A lubricator's drops fall through a small glass tube. This part surrounds and guards the glass, joins the fittings below and above it, and takes oil up past it. Datum: top face of the lower fitting.

- Lower fitting: M20 × 1 female, 7 long, with an 18 × 1.5 O-ring. Oil arrives in a ring-shaped space 7 to 9 below the datum.
- Glass: 8 outside, from 8 below to 20.5 above. Flat seals, 11 outside, close both its ends; the upper one also needs a ledge outside the glass, and the lower one this part's end, level with the glass, or oil leaks out along the glass.
- Upper fitting: M14 × 1 male, 7 long, with a 12 × 1.5 O-ring and a shoulder 32 above. It takes oil in 24 above, where its body is 11 across.
- Drops must be visible from outside. Oil must pass whatever angle the threads stop at.
- 25 bar oil, 5 to 50 °C, knocks from tools. Tightened with a spanner.
- 3,000 a year.

Oil and drops pass each other in opposite directions, so the sleeve needs an open view and a closed duct side by side. I turn it from 22 mm 6061-T6 bar, then mill and drill it.

Two opposite windows, 9 mm wide and 16 mm high, let light through behind the drops. They leave two pillars, which guard the glass and carry the upper fitting.

One pillar has a 2.5 mm oil hole, 7 mm from the axis. It starts in the ring-shaped space below and ends in a 15 mm gallery round the upper fitting. Since both spaces run all the way round, the threads may stop at any angle. The hole leaves 0.75 mm of wall at the lower O-ring groove, the thinnest place.

The bore is 8.2 mm for the 8 mm glass, and its top edge at 20.5 mm forms the ledge for the upper seal. Below the thread, an 11 mm nose ends level with the glass and presses on the lower seal. Flats, 18 mm across and 13 mm long, take the spanner. Black paint finishes it.

The model, in OpenSCAD:

```openscad
/* Dome sleeve. */

$fn = 96;
eps = 0.01;

SQUEEZE = 0.2;

// O-rings, and the room that they take
RING_CORD = 1.5;
RING_WIDTH = 1.5 * RING_CORD;
RING_LEAD = 0.4 * RING_CORD;

// Screwed joints, measured from their shoulders; the O-ring lies in the relief of the male thread
THREAD_PITCH = 1;
THREAD_LENGTH = 7;
SLEEVE_THREAD_D = 20;
SLEEVE_RING_BORE = 18;
GLAND_THREAD_D = 14;
GLAND_RING_BORE = 12;

OIL_X = 7;
OIL_D = 2.5;
SLEEVE_D = 22;
SLEEVE_H = 32;
SLEEVE_AF = 18;
SLEEVE_FLAT = 13;
WINDOW_W = 9;
WINDOW_Z = 2;
WINDOW_H = 16;
WINDOW_R = 1.6;
GLASS_D = 8;
GLASS_TOP = 20.5;
GLASS_SEAL_D = 11;
GLASS_SEAL_T = 2;
SEAL_RECESS = 0.6;

SEAL_DEPTH = THREAD_LENGTH + 2 * THREAD_PITCH + SEAL_RECESS;
SEAL_GAP = (1 - SQUEEZE) * GLASS_SEAL_T;
GLASS_END = SEAL_GAP - SEAL_DEPTH;  // glass and sleeve end level, on the lower seal
GALLERY_D = GLAND_THREAD_D + 1;
GALLERY_H = 3;

// The sleeve's outside, with the male thread and its relief below the shoulder at z = 0
module outside() {
    r = SLEEVE_THREAD_D / 2;
    rotate_extrude()
        polygon([
            [0, GLASS_END],
            [GLASS_SEAL_D / 2, GLASS_END],
            [GLASS_SEAL_D / 2, -THREAD_LENGTH],
            [r - 0.7 * THREAD_PITCH, -THREAD_LENGTH],
            [r, -THREAD_LENGTH + 1.2 * THREAD_PITCH],
            [r, -RING_WIDTH],
            [SLEEVE_RING_BORE / 2, -RING_WIDTH],
            [SLEEVE_RING_BORE / 2, 0],
            [SLEEVE_D / 2, 0],
            [SLEEVE_D / 2, SLEEVE_H - 0.3],
            [SLEEVE_D / 2 - 0.3, SLEEVE_H],
            [0, SLEEVE_H]
        ]);
}

// The glass's bore, the oil gallery, the female thread and its O-ring's seat
module bore() {
    glass_r = GLASS_D / 2 + 0.1;
    thread_r = GLAND_THREAD_D / 2;
    seat_r = GLAND_RING_BORE / 2 + (1 - SQUEEZE) * RING_CORD;
    mouth_r = seat_r + RING_LEAD * tan(30);
    rotate_extrude()
        polygon([
            [0, GLASS_END - eps],
            [glass_r, GLASS_END - eps],
            [glass_r, GLASS_TOP],
            [GALLERY_D / 2, GLASS_TOP],
            [GALLERY_D / 2, GLASS_TOP + GALLERY_H],
            [thread_r, GLASS_TOP + GALLERY_H],
            [thread_r, SLEEVE_H - RING_WIDTH],
            [seat_r, SLEEVE_H - RING_WIDTH],
            [seat_r, SLEEVE_H - RING_LEAD],
            [mouth_r, SLEEVE_H],
            [mouth_r, SLEEVE_H + eps],
            [0, SLEEVE_H + eps]
        ]);
}

module window() {
    rotate([90, 0, 0])
        linear_extrude(height = 2 * SLEEVE_D, center = true)
            translate([0, WINDOW_Z + WINDOW_H / 2])
                offset(r = WINDOW_R)
                    square([WINDOW_W - 2 * WINDOW_R, WINDOW_H - 2 * WINDOW_R], center = true);
}

difference() {
    outside();
    bore();

    // the oil's way up one pillar
    translate([OIL_X, 0, GLASS_TOP + 0.5 - SLEEVE_H])
        cylinder(d = OIL_D, h = SLEEVE_H);

    // flats
    for (side = [-1, 1])
        translate([0, side * (SLEEVE_AF + SLEEVE_D) / 2, SLEEVE_H - SLEEVE_FLAT / 2 + eps / 2])
            cube([SLEEVE_D + 2 * eps, SLEEVE_D, SLEEVE_FLAT + eps], center = true);

    window();
}
```
